On its carriage, a robot arm stands on a level plate, which is the part to design; four a year. All sizes are from the arm's turning axis, x forward.

The arm's foot is 480 × 460 mm. It has holes for eight M20 screws at (±205, ±155) and (±155, ±195), 30 mm deep, and for 8 mm dowels at (−110, −214) and (110, 214). The arm can tip with 7.8 kN·m at peak. Its cable harness comes up through the plate on the axis. Behind the foot, a tunnel of the same casting stands on the plate as far as x = −300, ±129 mm wide, over the arm's first motor. Two upright side plates, 218 to 234 mm off the centreline and 470 mm long, carry the plate from below. So does a front plate between them, at x 225 to 235.

Behind the arm a junction box and its lid cover x −303 to −564 and ±153 mm, with M6 screws at x −340.5 and −520.5, y ±139. Inside it are a terminal strip, with M5 at x −437 and −543 on the centreline, and an M6 earth lug at (−403, 105).

The arm's accuracy starts at this face, so it must be flat after welding. I cut the plate from 25.4 mm S355, weld it onto its supports, and then face off 2 mm. The 23.4 mm left takes an M20 screw 20 mm deep, one full diameter.

The arm turns, so it can also tip over a corner, and that loads the screws at (±205, ±155) most. The eight screws' x² add up to 264,200 mm² and their y² to 248,200 mm², so tipping at 7.8 kN·m pulls such a screw with 7.8 × 10⁶ × √((205 / 264,200)² + (155 / 248,200)²) = 7.8 kN, little for an M20. The dowel holes are reamed 0.02 mm under size, so the pins stay in the plate when the arm is lifted off.

The main part is 500 mm square, a little larger than the foot. A tongue 320 mm wide runs back to x = −570 under the junction box, so box and arm share one face and the cable to the arm's first motor stays covered. It narrows by slanted edges with 20 mm corners. The central hole is 260 mm, with room for hands to feed the harness through.

CAD program (build123d, mm):

```python
"""Arm seat."""

from collections import namedtuple
from functools import cache
from build123d import *

def corners(dx, dy, x=0, y=0):
    """Four points, dx and dy to each side of x, y."""
    return [(x + i * dx, y + j * dy) for i in (-1, 1) for j in (-1, 1)]


T25 = 25.4
SKIM = 2  # what is faced off a seat after welding
DOWEL_GRIP = 0.02
SEAT_HALF = 250
TONGUE_END = -570
TONGUE_HALF = 160
SEAT_T = T25 - SKIM
TUNNEL_END = -300
BASE_BOLTS = corners(205, 155) + corners(155, 195)
BASE_DOWELS = [(-110, -214), (110, 214)]
DOWEL_D = 8
BOX_SIZE = (255, 250, 245)
STRIP_X = -490
BOX_EARTH = (-403, 105)
Unit = namedtuple("Unit", "name w h depth kg")
UNITS = {
    "Servo amplifier": Unit("servo amplifier 400 V 17 A, 45 A at peak, with safe torque off, 24 V logic supply, brake relay and dynamic brake", 60, 230, 200, 2.8),
    "Supply module": Unit("servo supply module 400 V 15 kW with brake chopper, ready contact and fuses", 76, 230, 200, 5),
    "Motion controller": Unit("motion controller 24 V 40 W with EtherCAT and radio", 130, 150, 150, 2),
    "Safety controller": Unit("two-channel safety controller 24 V with 36 inputs and stop relays", 90, 110, 120, 0.8),
    "Control supply": Unit("power supply 400 V to 24 V 20 A with fuse", 84, 130, 130, 1.4),
    "Fuse block": Unit("electronic fuse block 24 V 40 A with eight channels, each set from 1 to 10 A", 42, 127, 130, 0.4),
    "Tool supply": Unit("power supply 400 V to 48 V 10 A with a fuse at inlet and outlet", 60, 130, 130, 1.1),
    "Battery converter": Unit("converter 48 V to 24 V 20 A with fuse and decoupling diode", 60, 130, 130, 1.1),
    "Spindle inverter": Unit("spindle inverter 400 V 1.5 kW with fuses and safe torque off", 84, 150, 150, 1.5),
    "Contactor": Unit("safety contactor 400 V 32 A, 24 V coil", 55, 90, 100, 0.6),
    "Terminal strip": Unit("finger-safe three-tier terminal strip 400 V 32 A, 72 ways on keyed plugs, with ten screened sockets for encoders and fieldbus", 230, 90, 70, 1.6),
    "Wheel amplifier": Unit("servo amplifier 48 V 100 A with safe torque off", 110, 170, 60, 1.2),
    "Jack driver": Unit("four-channel motor driver 48 V 15 A with fuses and safe torque off", 110, 170, 60, 1),
    "Battery distributor": Unit("distributor 48 V 200 A with two DC contactors in series and a fuse for each outlet", 260, 110, 70, 3),
}
DOWN = (Align.CENTER, Align.CENTER, Align.MAX)
CUT = Mode.SUBTRACT


def top(z):
    return Plane.XY.offset(z)


def spots(on, points):
    place = on.location if isinstance(on, Plane) else on
    return [place * Pos(x, y, 0) for x, y in points]


def holes(on, points, d, depth):
    with Locations(*spots(on, points)):
        Cylinder(d / 2, depth, align=DOWN, mode=CUT)


def outline(*points, radius=0, on=Plane.XY):
    with BuildSketch(on) as sketch:
        Polygon(*points, align=None)
        if radius:
            fillet(sketch.vertices(), radius)
    return sketch.sketch


def unit_screws(unit, x=0, y=0):
    return [(x, y - unit.h / 2 - 8), (x, y + unit.h / 2 + 8)]


def box_screws():
    return corners(90, BOX_SIZE[1] / 2 + 14, TUNNEL_END - 3 - BOX_SIZE[0] / 2)


@cache
def make_arm_seat():
    half = [(SEAT_HALF, SEAT_HALF), (-SEAT_HALF, SEAT_HALF), (-SEAT_HALF - 60, TONGUE_HALF), (TONGUE_END, TONGUE_HALF)]
    with BuildPart() as plate:
        extrude(outline(*half, *((x, -y) for x, y in half[::-1]), radius=20), SEAT_T)
        holes(top(SEAT_T), [(0, 0)], 260, SEAT_T)
        holes(top(SEAT_T), BASE_BOLTS, 20, SEAT_T)
        holes(top(SEAT_T), BASE_DOWELS, DOWEL_D - DOWEL_GRIP, SEAT_T)
        holes(top(SEAT_T), box_screws() + [BOX_EARTH], 6, SEAT_T)
        holes(top(SEAT_T), [(STRIP_X + v, u) for u, v in unit_screws(UNITS["Terminal strip"])], 5, SEAT_T)
    return plate.part


result = make_arm_seat()
```
